Two of these jaws, each rocking on its own pivot bolt, part 8 mm mild steel rod in a hand-held bolt cutter; each takes 20 kN on its edge 20 mm ahead of the pivot and 5.2 kN at its tail. From the pivot centre, with x toward the tail and y away from the opposite jaw, the pivot journal is 9.95 mm, the tail bolt is 7.9 mm at (77.5, 6.5), the edges meet on y = -20, and a 6 x 8 mm roller at (0, -20) lies half in each jaw to keep their angles equal. The jaw runs between plates 8.1 mm apart and in an 8.3 mm tail slot with 11 mm free behind the bolt; it opens 12.3 degrees, until the tails touch, giving at least 15 mm at the nose, and closes 1.5 degrees further as edges wear; 100,000 a year.

The edge must be hard and the body tough, so I drop forge 42CrMo4, toughen it to 34 HRC and harden only the wedge, to 56 HRC. The body is 8 mm thick, which leaves 0.1 mm of side play between the plates. At the pivot the bending moment is 20 kN x 20 mm = 400 N·m, about 300 MPa on the section left by bore and notch.

Two 30 degree bevels leave a 0.2 mm land. The nose, 43.5 mm ahead of the pivot, opens to 19 mm. The full bevel ends 7 mm ahead of the roller notch, which keeps the hard zone away from it.

The heel ahead of the notch falls away by 0.5 mm, so that worn edges can close further. The lip behind it is cut back at 10 degrees, because the two rear lips swing together as the jaws open. The tail eye has a 9.3 mm radius and stops the opening. Both faces are alike, so one forging serves either side.

CAD program (CadQuery, mm):

```python
"""Jaw."""

from math import acos, atan2, copysign, cos, degrees, hypot, pi, radians, sin, sqrt, tan
import cadquery as cq

PIVOT_Y = 20
TAIL_X, TAIL_Y = 77.5, 26.5
DRAFT = 5
EDGE_R = 1
STOCK, GRIND = 1, 0.2  # on machined faces, and the part of it that is ground off
JAW_T, EDGE_LAND = 8, 0.2
JAW_DRAFT, JAW_EDGE_R = 7, 2.5
NOSE, EDGE_GAP, BEVEL = 43.5, 0.1, 30  # two bevels make a wedge of 60 degrees; the noses touch at the end of the handles' travel
EDGE_Y = EDGE_GAP / 2 - PIVOT_Y
BEVEL_END, RUN_OUT_R, RUN_OUT_Y = -10, 10, EDGE_Y - 1.5  # the bevel runs out in a cone between the plates
RUN_OUT_Z = EDGE_LAND / 2 + GRIND - (EDGE_Y - RUN_OUT_Y) * tan(radians(BEVEL))
HEEL_X, HEEL_RELIEF, HEEL_R = -11.3, 0.5, 2.5  # the heel between the plates is relieved, so that worn edges can be set closer
LIP_L, LIP_RELIEF = 8, 10  # the notch's rear lip is milled back at this angle, so that the two lips pass as the jaws open
JAW_TAIL = (TAIL_X, TAIL_Y - PIVOT_Y)
JAW_EYE, JAW_EYE_R = (TAIL_X, 6), 9.3
JAW = [(-NOSE, EDGE_Y - STOCK, 3.3), (1.3, EDGE_Y - STOCK, 3.5), (5.5, -18, 3), (TAIL_X + 1, -3.2, 4), (*JAW_EYE, 0),
       (70, 11, 4), (-22.5, 17.3, 52), (-NOSE, -14.5, 6)]
RECESS_AT, RECESS_L, RECESS_W, RECESS_DEPTH = (30, 0.8), 24.5, 11.5, 1.5
NOTCH_D = 6.1
PIVOT_HOLE = 10
JOINT_HOLE = 8


def left(v):
    return cq.Vector(-v.y, v.x)


def outline(corners, eye, eye_r):
    """The rounds (centre, radius) of a polygon with rounded corners, blended into a round eye.

    The eye is the corner without a radius; hollow rounds have a negative radius.
    """
    eye = cq.Vector(*eye)
    points = [cq.Vector(x, y) for x, y, _ in corners]
    rounds = []
    for i, (_, _, radius) in enumerate(corners):
        following = (i + 1) % len(corners)
        corner = points[i]
        u = (corner - points[i - 1]).normalized()
        v = (points[following] - corner).normalized()
        if not radius:
            rounds.append((eye, eye_r))
        elif not corners[i - 1][2] or not corners[following][2]:
            # a blend between the eye and the straight side that leads away from it
            leaving = not corners[i - 1][2]
            away = v if leaving else u * -1
            inward = left(v if leaving else u)
            base = corner - inward * radius
            gap = eye - base
            reach = sqrt((eye_r + radius) ** 2 - gap.dot(inward) ** 2)
            rounds.append((base + away * (gap.dot(away) + reach), -radius))
        else:
            radius = copysign(radius, left(u).dot(v))
            rounds.append((corner + (left(u) + left(v)) * (radius / (1 + u.dot(v))), radius))
    return rounds


def joint(first, second):
    """The direction of the outward normal where the outline passes from one round to the next."""
    span = second[0] - first[0]
    return atan2(span.y, span.x) - acos(round((first[1] - second[1]) / span.Length, 12))


def drafted(rounds, height, slope=DRAFT, edge=0):
    """A pad whose sides lean in, with a rounded top edge."""
    lean = tan(radians(slope))
    joints = [joint(rounds[i - 1], rounds[i]) for i in range(len(rounds))]
    turns = []
    for i, (_, radius) in enumerate(rounds):
        turn = (joints[(i + 1) % len(rounds)] - joints[i]) % (2 * pi)
        turns.append(turn if radius > 0 else turn - 2 * pi)

    # start, middle and end of each round, at the foot and at the top
    foot, top = [
        [
            [
                centre + cq.Vector((radius - z * lean) * cos(a), (radius - z * lean) * sin(a), z)
                for a in (start, start + turn / 2, start + turn)
            ]
            for (centre, radius), start, turn in zip(rounds, joints, turns)
        ]
        for z in (0, height)
    ]

    faces = []
    for i, (centre, _) in enumerate(rounds):
        k = 0 if turns[i] > 0 else 2
        axis_end = centre + cq.Vector(0, 0, height)
        profile = cq.Wire.makePolygon([foot[i][k], top[i][k], axis_end, centre], close=True)
        sector = cq.Solid.revolve(cq.Face.makeFromWires(profile), degrees(abs(turns[i])), centre, axis_end)
        faces.append(cq.Workplane(obj=sector).faces("%CONE").val())
        if (foot[i][0] - foot[i - 1][2]).Length > 1e-4:
            flat = [foot[i - 1][2], foot[i][0], top[i][0], top[i - 1][2]]
            faces.append(cq.Face.makeFromWires(cq.Wire.makePolygon(flat, close=True)))
    for rim in (foot, top):
        edges = []
        for i, arc in enumerate(rim):
            if (arc[0] - rim[i - 1][2]).Length > 1e-4:
                edges.append(cq.Edge.makeLine(rim[i - 1][2], arc[0]))
            edges.append(cq.Edge.makeThreePointArc(*arc))
        faces.append(cq.Face.makeFromWires(cq.Wire.assembleEdges(edges)))

    pad = cq.Workplane(obj=cq.Solid.makeSolid(cq.Shell.makeShell(faces)))
    if edge:
        pad = pad.faces(">Z").edges().fillet(edge)
    return pad


def jaw_forging():
    """The upper half of the forging."""
    top = JAW_T / 2 + STOCK
    half = (RECESS_L - RECESS_W) / 2
    slot = [(cq.Vector(-half, 0), RECESS_W / 2), (cq.Vector(half, 0), RECESS_W / 2)]
    recess = (
        drafted(slot, RECESS_DEPTH + STOCK, 2 * DRAFT, EDGE_R)
        .rotate((0, 0, 0), (1, 0, 0), 180)
        .translate((*RECESS_AT, top))
    )
    return drafted(outline(JAW, JAW_EYE, JAW_EYE_R), top, JAW_DRAFT, JAW_EDGE_R).cut(recess)


# the machined faces
jaw = jaw_forging().intersect(
    cq.Workplane("XY")
    .box(3 * TAIL_X, TAIL_X, JAW_T / 2, centered=(True, False, False))
    .translate((0, EDGE_Y, 0))
)

# the cutting edge's bevel
jaw = jaw.cut(
    cq.Workplane("XY")
    .box(NOSE, 3 * JAW_T, JAW_T, centered=(False, True, False))
    .translate((-NOSE, 0, 0))
    .rotate((0, 0, 0), (1, 0, 0), BEVEL)
    .translate((BEVEL_END, EDGE_Y, EDGE_LAND / 2))
)
run_out = cq.Solid.makeCone(
    0, RUN_OUT_R, RUN_OUT_R * tan(radians(BEVEL)), cq.Vector(BEVEL_END, RUN_OUT_Y, RUN_OUT_Z), cq.Vector(0, 0, 1)
)
jaw = jaw.cut(cq.Workplane(obj=run_out))
jaw = jaw.union(jaw.mirror("XY"))

# the heel and the lip
jaw = jaw.cut(
    cq.Workplane("XY")
    .center(HEEL_X / 2, EDGE_Y + HEEL_RELIEF / 2 - HEEL_R)
    .slot2D(hypot(HEEL_X, HEEL_RELIEF) + 2 * HEEL_R, 2 * HEEL_R, degrees(atan2(HEEL_RELIEF, HEEL_X)))
    .extrude(JAW_T, both=True)
)
jaw = jaw.cut(
    cq.Workplane("XY")
    .box(LIP_L, 2 * HEEL_R, 2 * JAW_T, centered=(False, False, True))
    .translate((0, -2 * HEEL_R, 0))
    .rotate((0, 0, 0), (0, 0, 1), LIP_RELIEF)
    .translate((0, EDGE_Y, 0))
)

jaw = jaw.cut(
    cq.Workplane("XY")
    .circle(PIVOT_HOLE / 2)
    .moveTo(*JAW_TAIL)
    .circle(JOINT_HOLE / 2)
    .moveTo(0, -PIVOT_Y)  # the timing roller's notch
    .circle(NOTCH_D / 2)
    .extrude(JAW_T, both=True)
)

result = jaw
```
